A phone pairs with this cabinet relay at its face, and a lamp inside confirms it. The part fills a notch in the face's top edge and makes that lamp visible there.

Datum in mm: the middle of the face's top edge; x to the right, y back, z down.

- Notch: T-shaped, 7.9 wide for the first 1.1, then 2.4 wide down to 3.2, with the two corners between these widths rounded by 0.7. It runs back to y 2.6, through the case's top. The face is 1.5 thick, and its top edge is rounded by 1.
- Behind the face: a groove 0.5 deep and 1.6 high whose upper edge lies at z 10.3, free for a catch.
- Lamp: x -2.85, z 7.4, on a board at y 5.8, shining forward.
- A rib of the case stands at y 2.5, left of x -1.85, between about z 5.1 and 6.3.
- Pushed in from above by hand; must not come out or rock.
- Mains potential behind it; 50,000 a year.

Light and insulation both call for flame-retardant polycarbonate, translucent and moulded in a polished tool. The T-shaped head is 7.7 mm wide and 2.5 mm deep, with 0.1 mm of play at its sides and the same 1 mm rounding as the face.

A leg 2.2 mm wide and 1 mm thick runs down behind the wall to a 0.45 mm barb, which springs into the groove. Over the 7.3 mm between stem and barb, the bending strain is 1.5 × 1 × 0.45 / 7.3², or 1.3 %, which polycarbonate stands for one snap.

The lamp shines forward but must be seen at the top edge. A separate prong, 2 × 1 mm, hangs from the head to the lamp's height and ends in a 45 degree foot, which turns the light upward into the head. The case's rib stands just behind this prong, so the tab cannot rock its barb out of the groove.

The model, in CadQuery:

```python
"""Tab. The origin is the brief's datum, but z points up."""

import math
import cadquery as cq

WIDTH = 22.5
HALF = WIDTH / 2
NOSE_TOP = 67.5  # top of the case's face, above the case's bottom
NOSE_R = 1
WALL = 1.5
DRAFT = 0.5
LEAN = HALF * math.tan(math.radians(DRAFT))  # what the case's draft takes off at mid-width
TAB_W, TAB_H, TAB_D, STEM_W, STEM_H = 7.7, 1.1, 2.5, 2.2, 3.1
TAB_LEG, TAB_BARB, TAB_BARB_H = 10.4, 0.45, 1.3  # from the top down to the catch
PIPE_X, PIPE_W, PIPE_Z = -2.85, 2, 60  # the light pipe's x and width, and its lamp's height above the case's bottom


def tab_front(play=0, top=0):
    """The T of the tab, in x and z from the middle of the face's top edge."""
    right = [(TAB_W / 2 + play, top), (TAB_W / 2 + play, -TAB_H), (STEM_W / 2 + play, -TAB_H), (STEM_W / 2 + play, -STEM_H - play)]
    return right + [(-x, z) for x, z in reversed(right)]


tab = cq.Workplane("XZ").polyline(tab_front()).close().extrude(-TAB_D)
# inner corners between head and stem
tab = (
    tab.edges("|Y")
    .edges(cq.selectors.BoxSelector((-STEM_W, 0, -TAB_H - 0.1), (STEM_W, TAB_D, -TAB_H + 0.1)))
    .fillet(0.7)
)
tab = tab.faces(">Z").edges("<Y").fillet(NOSE_R)

end = -TAB_LEG - TAB_BARB_H
leg = (  # snap leg
    cq.Workplane("YZ")
    .polyline([
        (WALL, -STEM_H),
        (WALL, -TAB_LEG),
        (WALL - TAB_BARB, -TAB_LEG),
        (WALL - TAB_BARB, -TAB_LEG - 0.3),
        (WALL, end),
        (TAB_D, end),
        (TAB_D, -STEM_H),
    ])
    .close()
    .extrude(STEM_W / 2, both=True)
)

prism, half = PIPE_Z - NOSE_TOP + LEAN, (TAB_D - WALL) / 2
pipe = (  # light pipe; its 45 degree foot turns the lamp's light up into the head
    cq.Workplane("YZ")
    .workplane(offset=PIPE_X)
    .polyline([(WALL, -TAB_H), (WALL, prism + half), (TAB_D, prism - half), (TAB_D, -TAB_H)])
    .close()
    .extrude(PIPE_W / 2, both=True)
)

result = tab.union(leg).union(pipe)
```
